Needed: the body of a 1 kW servo motor, 10,000 a year. It holds the stator, carries its heat away and joins the two end pieces. Measure from its front end.

- Stator: 76.055 to 76.145 mm across, 48 long, front face at 18; enters from the rear and must hold 9.54 N m when hot
- Front piece: spigot 74.97 mm, 5 long
- Rear piece: seats at 89, spigot 76.37 mm, 5 long
- Both are held by M4 screws at (35.5, 22) from the axis, every 90 degrees, reaching up to 8.4 mm in
- On top, 40 mm above the axis: a hood with two M2.5 screws at 71.5, 10.5 either side of centre; a socket collar of 9.8 x 5.4 centred at 76.4
- A 2 mm spring pin from above into the stator, 5 off centre, at 64.8
- About 98 W of loss; coolant mist outside
- Must stay within 40 mm of the axis at the sides

Everything along the length shares one outline, so an extrusion in 6063-T6 gives the body without draft, and it conducts heat well. It is sawn, bored, milled, tapped and anodised, with the joint faces left bare for the earth path.

The section is 80 mm across its flats. Flutes of 7.5 mm radius cut the corners and leave lobes beside the flats, where the M4 threads have at least 1.1 mm of metal round them, at the rear bore's chamfer. The wall is 2.0 mm at the flats and about 1.9 mm at the flutes over the stator.

Three bores step up toward the rear: 75, 76 and 76.4 mm. The stator passes the last one freely and stops on a 0.5 mm shoulder. The 76 mm bore is shrunk on at 150 C, which opens it by 0.23 mm, more than the largest overlap of 0.16 mm. The pin backs up the grip when heat eases it.

The M4 holes are blind, threaded for 11 mm, so no water passes them.

The part in build123d (millimetres):

```python
"""Housing: z runs from its front end to the rear, y points up to the hood.

The stations (_AT, _END, _MID) count from the motor's mounting face, FLANGE_T ahead of the housing's front end.
"""

from math import cos, radians, sin
from build123d import *

FRAME = 80
HALF = FRAME / 2
FLAT, FLUTE_R, EDGE_R = 52, 7.5, 1  # the four flats of the body, the flutes between them, their edges
FLANGE_T = 8
HOUSING_L = 89
TIE_X, TIE_Y = 35.5, 22  # one of the four M4 screws at each end of the housing
FRONT_BORE = 75
STATOR_BORE = 76
REAR_BORE = 76.4
TIE_THREAD_L, TIE_DRILL, TIE_DRILL_L = 11, 3.3, 13  # four blind M4 holes at each end
PIN_D = 2
PIN_X = 5
PIN_AT = 72.8
OUTLET_W, OUTLET_L, OUTLET_R, OUTLET_AT = 10, 5.6, 2.6, 84.4  # opening for the power leads
STACK_AT = 26
STACK_L = 48
STACK_END = STACK_AT + STACK_L
HOOD_AT = 70
HOOD_L = 19
HOOD_SCREW_X = 10.5
HOOD_MID = HOOD_AT + HOOD_L / 2


def turn(point, angle):
    x, y = point[:2]
    return (x * cos(radians(angle)) - y * sin(radians(angle)), x * sin(radians(angle)) + y * cos(radians(angle)), *point[2:])


QUARTERS = (0, 90, 180, 270)
TIES = [turn((TIE_X, TIE_Y), a) for a in QUARTERS]
UP = (Align.CENTER, Align.CENTER, Align.MIN)


def outline(points, plane=Plane.XY):
    """A closed outline through (u, v); (u, v, r) is a rounded corner."""
    with BuildSketch(plane) as sketch:
        Polygon(*[p[:2] for p in points], align=None)
        for u, v, r in (p for p in points if len(p) == 3):
            fillet(sketch.vertices().sort_by_distance((u, v, 0))[0], r)
    return sketch.sketch


def section(points):
    """Half of a round piece's section, through (radius, z)."""
    return outline(points, Plane.XZ)


def body_corners(inset=0):
    """The body's outline: four flats and four flutes."""
    half, flat = HALF - inset, FLAT / 2 - inset
    edge = (EDGE_R,) if not inset else ()
    return [turn(p, a) for a in QUARTERS for p in ((half, flat, *edge), (flat, flat, FLUTE_R + inset), (flat, half, *edge))]


HOUSING_FRONT_BORE = [(FRONT_BORE / 2 + 0.4, 0), (FRONT_BORE / 2, 0.8), (FRONT_BORE / 2, STACK_AT - FLANGE_T)]
HOUSING_REAR_BORE = [  # the stator stops on the shoulder
    (STATOR_BORE / 2, STACK_AT - FLANGE_T), (STATOR_BORE / 2, STACK_END - FLANGE_T), (REAR_BORE / 2, STACK_END - FLANGE_T + 1),
    (REAR_BORE / 2, HOUSING_L - 0.8), (REAR_BORE / 2 + 0.4, HOUSING_L)]

with BuildPart() as part:
    extrude(outline(body_corners()), amount=HOUSING_L, dir=(0, 0, 1))
    revolve(section([(0, 0), *HOUSING_FRONT_BORE, *HOUSING_REAR_BORE, (0, HOUSING_L)]), Axis.Z, mode=Mode.SUBTRACT)
    for d, depth in ((TIE_DRILL, TIE_DRILL_L), (4, TIE_THREAD_L)):
        with Locations([(x, y, z) for x, y in TIES for z in (0, HOUSING_L - depth)]):
            Cylinder(d / 2, depth, align=UP, mode=Mode.SUBTRACT)
    with BuildSketch(Plane.XZ.offset(-HALF)):
        with Locations((0, OUTLET_AT - FLANGE_T)):
            RectangleRounded(OUTLET_W, OUTLET_L, OUTLET_R)
        with Locations([(side * HOOD_SCREW_X, HOOD_MID - FLANGE_T) for side in (-1, 1)]):
            Circle(2.5 / 2)
        with Locations((PIN_X, PIN_AT - FLANGE_T)):
            Circle(PIN_D / 2)
    extrude(amount=6, mode=Mode.SUBTRACT)

result = part.part
```
